- Soft insert in the mouth of a plastic cup on a medical cart. It keeps ultrasound probes from being scratched and gel bottles from rattling.
- Measured from the cup's rim downward:
  - mouth: 74 mm bore at the rim, 73.4 mm at 21 deep, narrowing below that
  - rim: 80 mm outside
  - cable slot through one side of the cup, 12 mm wide at the rim and 11 mm at 21 deep, open at the top
- Bottles are 55 mm across and stand on the cup's floor. Probe cables are 6.5 mm thick.
- Gel, water and disinfectant every day.
- 500 a year.

EPDM stands water and common disinfectants and is soft enough for a probe's head. The liner is pressed in a two-part mould: its section widens upward, so it leaves the mould without a slide, which keeps the tool cheap for 500 a year.

It hangs by a 2.5 mm thick lip that covers the cup's hard rim out to 80 mm. From there a wall of a little over 2 mm goes 21 mm down, tapered like the cup's bore, and is bonded in place.

At the foot a 2.5 mm ring turns inward to a 58 mm opening. A 55 mm bottle passes with 1.5 mm all round and is steadied there, well above the cup's floor.

The same slot as the cup's runs through lip, wall and ring, so a probe's cable slips in from the side without threading its plug.

CAD program (build123d, mm):

```python
"""Cup liner. Z points up; z = 0 is the cup's underside, 82 below its rim."""

import math
from build123d import *

LEAD = 0.5  # lead-in chamfers
MOULD_DRAFT = 1
CUP_LIP_R = 40
CUP_TALL = 82
CUP_LIP = 24
CUP_WALL = 3
CUP_SLOT = 9


def tan(angle):
    return math.tan(math.radians(angle))


def outline(corners):
    """A face from corners (x, y) or (x, y, radius)."""
    points, ends, edges = [Vector(*c[:2]) for c in corners], [], []
    for k, corner in enumerate(corners):
        p, r = points[k], corner[2] if len(corner) > 2 else 0
        a, b = (points[k - 1] - p).normalized(), (points[(k + 1) % len(points)] - p).normalized()
        half = math.radians(a.get_angle(b)) / 2
        ends.append((p + a * (r / math.tan(half)), p + (a + b).normalized() * (r / math.sin(half) - r), p + b * (r / math.tan(half))) if r else (p, p, p))
    for k, (start, middle, end) in enumerate(ends):
        if (end - start).length > 1e-6:
            edges.append(Edge.make_three_point_arc(start, middle, end))
        if (ends[(k + 1) % len(ends)][0] - end).length > 1e-6:
            edges.append(Edge.make_line(end, ends[(k + 1) % len(ends)][0]))
    face = Face(Wire(edges))
    return face if face.normal_at().Z > 0 else -face


def turns(corners):
    """1 at each outside corner of a polygon, -1 at each inside one."""
    p = [Vector(*c[:2]) for c in corners]
    sense = sum(a.cross(b).Z for a, b in zip(p, p[1:] + p[:1]))
    return [math.copysign(1, sense * (p[k] - p[k - 1]).cross(p[(k + 1) % len(p)] - p[k]).Z) for k in range(len(p))]


def section(corners, lead=LEAD):
    """Half section of a turned piece from (radius, z); its square outside corners get a lead-in."""
    points, broken = [Vector(*c[:2]) for c in corners], []
    for k, (corner, turn) in enumerate(zip(corners, turns(corners))):
        p = points[k]
        a, b = points[k - 1] - p, points[(k + 1) % len(points)] - p
        size = min(lead, round(0.25 * min(a.length, b.length), 1))
        if len(corner) == 2 and turn > 0 and p.X > 0 and size >= 0.2 and abs(a.get_angle(b) - 90) < 1:
            broken += [tuple(p + way.normalized() * size)[:2] for way in (a, b)]
        else:
            broken.append(corner)
    return Plane.XZ * outline(broken)


def cup_slot():
    flare = (CUP_TALL + 6) * tan(MOULD_DRAFT)
    return Solid.extrude(Plane.YZ.offset(8) * outline([(-CUP_SLOT / 2, -1), (CUP_SLOT / 2, -1), (CUP_SLOT / 2 + flare, CUP_TALL + 5), (-CUP_SLOT / 2 - flare, CUP_TALL + 5)]), (CUP_LIP_R, 0, 0))


def liner_section():
    r, low = CUP_LIP_R - CUP_WALL, CUP_TALL - CUP_LIP + 3
    return [(29, low), (r - 0.4, low), (r - 0.05, CUP_TALL), (CUP_LIP_R, CUP_TALL), (CUP_LIP_R, CUP_TALL + 2.5), (r - 2.2, CUP_TALL + 2.5), (r - 2.7, low + 2.5), (29, low + 2.5)]


with BuildPart() as liner:
    revolve(section(liner_section(), 0), Axis.Z)
    add(cup_slot(), mode=Mode.SUBTRACT)

result = liner.part
```
